Inside each drive arm of a robot vacuum, one part must carry motion from a small pinion to the wheel's final gear. It turns freely on a fixed 2 mm steel pin. Heights z are from the motor's mounting face.

- Driving pinion: 12 teeth, module 0.5, shifted +0.3, 15 mm from the pin, z 6.6 to 12.4.
- Final gear: 52 teeth, module 0.6, shifted −0.3, 19.5 mm away, z 2.6 to 7.5.
- Both mates are acetal, with 20° teeth, and greased.
- On the driving pinion's axis there is also a wheel of 9.85 mm tip radius, z 3 to 6.6.
- Thrust faces at z 2.2 and 12.6; walls 15 mm from the pin.

Torque here is 0.025 N m rated and 0.125 N m at the current limit, at 320 rpm. Quantity: 120,000 a year.

The centre distances fix a 48-tooth wheel and a 13-tooth pinion, and I mould both as one piece so that no joint carries the torque. The material is PA6, because nylon against acetal wears less than acetal against itself.

At the limit the pinion tooth carries 0.125 N m / 3.9 mm = 32 N. Over 4.9 mm of face that is about 30 MPa in bending, acceptable for short peaks. The pinion is shifted out by 0.3 module; 13 teeth would be undercut below about 0.24. Its tip radius of 4.62 mm clears the neighbouring wheel by 0.5 mm.

The large wheel lies at z 8 to 11.8, above the final gear. I core it out to a 1.6 mm web so that it cools evenly and stays round. The bore is 2.1 mm. With a short hub the part is 10.1 mm long between faces 10.4 mm apart, so it turns with 0.3 mm of float.

CAD program (CadQuery, mm):

```python
"""Second gear."""

import math
import cadquery as cq

THIN = 1.6
PLAY = 0.2
WHEEL_TRAIN = [(0.5, 10, 38), (0.5, 12, 48), (0.6, 13, 52)]  # module, pinion, wheel
SHIFT, PINION_ADDENDUM, BACKLASH = 0.3, 0.9, 0.1  # pinions are shifted out and wheels in
ARM_DEPTH = 12.6
GEAR_FOOT = 2.3
SECOND_GEAR_Z = (8, 11.8)
PIN_D = 2


def polar(r, angle):
    return r * math.cos(math.radians(angle)), r * math.sin(math.radians(angle))


def level(z):
    return cq.Workplane("XY", origin=(0, 0, z))


def teeth(plan, module, count, pinion):
    """Involute teeth of 20 degrees. A pinion has a tooth toward +x, a wheel a gap toward -x."""
    shift, pressure, pitch = SHIFT if pinion else -SHIFT, math.radians(20), module * count / 2
    base, root, tip = pitch * math.cos(pressure), pitch + module * (shift - 1.25), pitch + module * (shift + (PINION_ADDENDUM if pinion else 1))
    thick = module * (math.pi / 2 + 2 * shift * math.tan(pressure)) - (0 if pinion else BACKLASH)

    def involute(a):
        return math.tan(a) - a

    def half(r):
        return math.degrees(thick / 2 / pitch + involute(pressure) - involute(math.acos(min(base / r, 1))))

    for k in range(count):
        middle = k * 360 / count if pinion else (k + 0.5) * 360 / count + 180

        def at(r, way):
            return polar(r, middle + way * half(r))

        plan = plan.lineTo(*at(root, -1)) if k else plan.moveTo(*at(root, -1))
        plan = (
            plan.lineTo(*at(base, -1))
            .threePointArc(at((base + tip) / 2, -1), at(tip, -1))
            .lineTo(*at(tip, 1))
            .threePointArc(at((base + tip) / 2, 1), at(base, 1))
            .lineTo(*at(root, 1))
        )
    return plan.close()


def gear_wheel(stage, web, rim, hub_d):
    """A stage's large wheel from its flat face at web to the edge of its rim, cored out between hub and rim."""
    module, _, count = stage
    core_d = module * (count - 3.1) - 2.4
    core = level(web + THIN).circle(core_d / 2).circle(hub_d / 2).extrude(rim - web - THIN)
    return teeth(level(web), module, count, False).extrude(rim - web).cut(core)


def double_gear(stage, web, rim, following, pinion_end, hub):
    """The wheel of one stage with the pinion of the following one on its flat face; it turns on a pin."""
    pinion = teeth(level(pinion_end), *following[:2], True).extrude(web - pinion_end)
    return (
        gear_wheel(stage, web, rim, 4.6)
        .union(pinion)
        .union(level(rim).circle(4.6 / 2).extrude(hub - rim))
        .cut(level(pinion_end).circle((PIN_D + PLAY / 2) / 2).extrude(hub - pinion_end))
    )


result = double_gear(WHEEL_TRAIN[1], *SECOND_GEAR_Z, WHEEL_TRAIN[2], GEAR_FOOT, ARM_DEPTH - PLAY)
```
